Cover for the rear and middle of a duct robot's hull, which also carries its brush arm. x runs forward from the rear axle, y from the middle.

- Hull: 194 mm over the walls; level from x = 202 to -17.5, then 45 degrees down to x = -50; corner radius 3. The seal between is 1 mm thick when squeezed. A hatch adjoins at x = 202.
- M3 threads in the walls at y = ±93.8: x = -4, 35, 197, and 20 mm up the slope. In the sill: x = 197, y = ±35.
- M4 points: arm lugs (16.5 and 37.5, ±17.55), handles (90 and 156, ±57), camera and lamp posts (130, ±72 and ±84), lift frame (156, ±20). M3 shutter guides: (46.5 and 142.5, ±24).
- If the lift stalls, the lugs above pull up with about 750 N. The lift frame hangs from the lug, guide and frame holes and pulls down with about 950 N, further forward.
- Two links, 3 mm thick at y = ±22.2, sweep x = 78 to 111.
- Leads with 14.5 mm plugs pass at (4, 0), (52, 0) and (52, ±76).

One folded sheet can follow the level top and the 45 degree tail, so I laser-cut the lid from 1.9 mm 5052-H32, which folds without cracking, and bend it once. The inside radius is 4 mm: the wall's 3 plus the seal's 1, so the seal is squeezed evenly round the corner.

It is 197 mm wide and covers the walls by 1.5 on each side. It stops 0.25 mm short of the seam's middle, which leaves half of a 0.5 mm gap.

Lugs and lift frame clamp the sheet between them on shared 4.5 mm holes. The lugs' pull so passes straight into the frame, and the sheet takes to the walls only what the two loads don't cancel.

The link slots are 38 x 4.6 mm, from x = 76 to 114, with 2 mm or more beyond the sweep. The lead holes are 16 mm so that finished plugs pass; grommets can close them afterwards.

The part in FreeCAD (millimetres):

```python
"""Lid."""

import math
import FreeCAD as App
import Part
from FreeCAD import Vector

SHEET = 1.9
PLATE = 3.04  # side plates, arm cheeks, links, rockers
END_PLAY = 0.3  # left along a shaft or pin for the tolerances of what is stacked on it
CLEAR = {2: 2.4, 3: 3.4, 4: 4.5, 5: 5.5, 6: 6.6}
SIDES = (-1, 1)  # near, far
HULL_Y = 97
WALL = 6.35
WALL_CORNER = 3
FLOOR_Z, DECK_Z, TAIL_X, NOSE_X = 24, 118.5, -50, 279  # the nose stays clear of the lowered brush motor
TAIL_BILGE = 20
NOSE_BILGE = 14
TAIL_Z = 86
NOSE_Z = 63
HULL_LINE = [(TAIL_X + DECK_Z - TAIL_Z, DECK_Z), (TAIL_X, TAIL_Z), (TAIL_X, FLOOR_Z + TAIL_BILGE), (TAIL_X + TAIL_BILGE, FLOOR_Z),
             (NOSE_X - NOSE_BILGE, FLOOR_Z), (NOSE_X, FLOOR_Z + NOSE_BILGE), (NOSE_X, NOSE_Z), (NOSE_X - DECK_Z + NOSE_Z, DECK_Z)]
SKIN_Y = HULL_Y + 1.5  # pan, gasket and lid stand out past the walls
EDGE_SCREW_Y = HULL_Y - WALL / 2
LID_SCREW_X = (-4, 216)
SLOPE_SCREW = 20
GASKET_GAP = 1
SEAM_X = 202
SEAM_GAP = 0.5
SILL_SCREWS = (10, 70)
LID_BEND_R = WALL_CORNER + GASKET_GAP
LID_UNDER = DECK_Z + GASKET_GAP
LID_TOP = LID_UNDER + SHEET
GROMMET_HOLE = 16
DECK_HOUSING_X = (41, 191)
DECK_SCREW_OUT = 6
HANDLE_X = (90, 156)
HANDLE_Y = 57  # one handle on each side of the arm, with a finger's gap of 25 (ISO 13854) to its cheek at every lift
POD_Y = 78
POD_X = (85, 134, 208)
POST_T, POST_SCREWS = 7.94, 12
POST_X = POD_X[1] - POST_T / 2
POD_GROMMET_Y = 76
GROMMETS = [(4, 0), (52, 0), (52, -POD_GROMMET_Y), (52, POD_GROMMET_Y)]
PIVOT = (27, 135)
ARM_Y = 25  # inner face of the cheeks
LUG = (30, 11, 12.7)
LUG_SCREWS = 21
LUG_Y = ARM_Y - 1.1 - LUG[2] / 2
LINK_Y = ARM_Y - END_PLAY - 1 - PLATE  # inner face of a link
LINK_SLOT_X, LINK_SLOT_W = (76, 114), 4.6
KEEPER_X = 94.5
KEEPER_SCREWS = 96
KEEPER_SCREW_Y = 24
HANGER = (156, 20)


def polar(start, length, angle):
    return start[0] + length * math.cos(math.radians(angle)), start[1] + length * math.sin(math.radians(angle))


def heading(a, b):
    return math.degrees(math.atan2(b[1] - a[1], b[0] - a[0]))


def meet(a, angle_a, b, angle_b):
    """Where the line through a meets the line through b."""
    return polar(a, math.dist(a, b) * math.sin(math.radians(angle_b - heading(a, b))) / math.sin(math.radians(angle_b - angle_a)), angle_a)


def inset(points, gap):
    """An open line moved to its left by gap."""
    ways = [heading(a, b) for a, b in zip(points, points[1:])]
    corners = [meet(polar(p, gap, u + 90), u, polar(p, gap, v + 90), v) for p, u, v in zip(points[1:], ways, ways[1:])]
    return [polar(points[0], gap, ways[0] + 90), *corners, polar(points[-1], gap, ways[-1] + 90)]


LUG_HOLES = [(PIVOT[0] + k * LUG_SCREWS / 2, side * LUG_Y) for side in SIDES for k in SIDES]
POST_HOLES = [(POST_X, side * POD_Y + k * POST_SCREWS / 2) for side in SIDES for k in SIDES]
HANDLE_HOLES, HANGER_HOLES = [(x, side * HANDLE_Y) for side in SIDES for x in HANDLE_X], [(HANGER[0], side * HANGER[1]) for side in SIDES]
SILL_HOLES = [(i * SILL_SCREWS[0] / 2, j * SILL_SCREWS[1] / 2) for i in SIDES for j in SIDES]
LINK_SLOTS = [(sum(LINK_SLOT_X) / 2, side * (LINK_Y + PLATE / 2)) for side in SIDES]
KEEPER_HOLES = [(KEEPER_X + k * KEEPER_SCREWS / 2, side * KEEPER_SCREW_Y) for side in SIDES for k in SIDES]
LID_SCREWS = [((x, DECK_Z), 90) for x in LID_SCREW_X] + [(polar(HULL_LINE[1], SLOPE_SCREW, 45), 135), (polar(HULL_LINE[6], SLOPE_SCREW, 135), 45)]
DECK_SCREWS = [((x + k * DECK_SCREW_OUT, DECK_Z), 90) for x, k in zip(DECK_HOUSING_X, SIDES)]
ROOF_SCREWS = LID_SCREWS + DECK_SCREWS
ROOF_LINE = inset(HULL_LINE[6:] + HULL_LINE[:2], -(GASKET_GAP + SHEET))
LID_LINE = [(SEAM_X - SEAM_GAP / 2, LID_TOP), *ROOF_LINE[2:]]


def segment(a, b):
    """A straight edge in side view, on the near side of the lid."""
    return Part.LineSegment(Vector(a[0], -SKIN_Y, a[1]), Vector(b[0], -SKIN_Y, b[1])).toShape()


def bent(line, r):
    """Edges of a line with one bend to the left, rounded by r."""
    a, b, c = line
    u, v = heading(a, b), heading(b, c)
    setback = r * math.tan(math.radians(v - u) / 2)
    start, end = polar(b, -setback, u), polar(b, setback, v)
    centre = polar(start, r, u + 90)
    middle = polar(centre, r, heading(centre, b))
    arc = Part.Arc(*[Vector(x, -SKIN_Y, z) for x, z in (start, middle, end)]).toShape()
    return [segment(a, start), arc, segment(end, c)]


def folded(line, t=SHEET, r=SHEET):
    """Section of a folded sheet from its outer line, which turns left at its bend."""
    inner = inset(line, t)
    edges = [*bent(line, r + t), segment(line[-1], inner[-1]), *reversed(bent(inner, r)), segment(inner[0], line[0])]
    return Part.Face(Part.Wire(edges))


def hole(point, y, angle, diameter):
    """A drill through the sheet from a point in side view, along the angle."""
    way = Vector(math.cos(math.radians(angle)), 0, math.sin(math.radians(angle)))
    return Part.makeCylinder(diameter / 2, 2 * SHEET, Vector(point[0], y, point[1]), way)


def link_slots():
    slots = []
    length = LINK_SLOT_X[1] - LINK_SLOT_X[0]
    for x, y in LINK_SLOTS:
        slot = Part.makeBox(length, LINK_SLOT_W, 2 * SHEET, Vector(x - length / 2, y - LINK_SLOT_W / 2, DECK_Z))
        slots.append(slot.makeFillet(1, [e for e in slot.Edges if e.BoundBox.ZLength > SHEET]))
    return slots


# one bend, and the holes for the walls and the sill
sheet = folded(LID_LINE, r=LID_BEND_R).extrude(Vector(0, 2 * SKIN_Y, 0))
cuts = [hole(p, side * EDGE_SCREW_Y, way, CLEAR[3]) for p, way in ROOF_SCREWS for side in SIDES]
cuts += [hole((SEAM_X + x, DECK_Z), y, 90, CLEAR[3]) for x, y in SILL_HOLES]

cuts += link_slots()
for places, diameter in [(LUG_HOLES + POST_HOLES + HANDLE_HOLES + HANGER_HOLES, CLEAR[4]),
                         (KEEPER_HOLES, CLEAR[3]),
                         (GROMMETS, GROMMET_HOLE)]:
    cuts += [hole((x, DECK_Z), y, 90, diameter) for x, y in places]

result = sheet.cut(cuts)
Part.show(result)
```
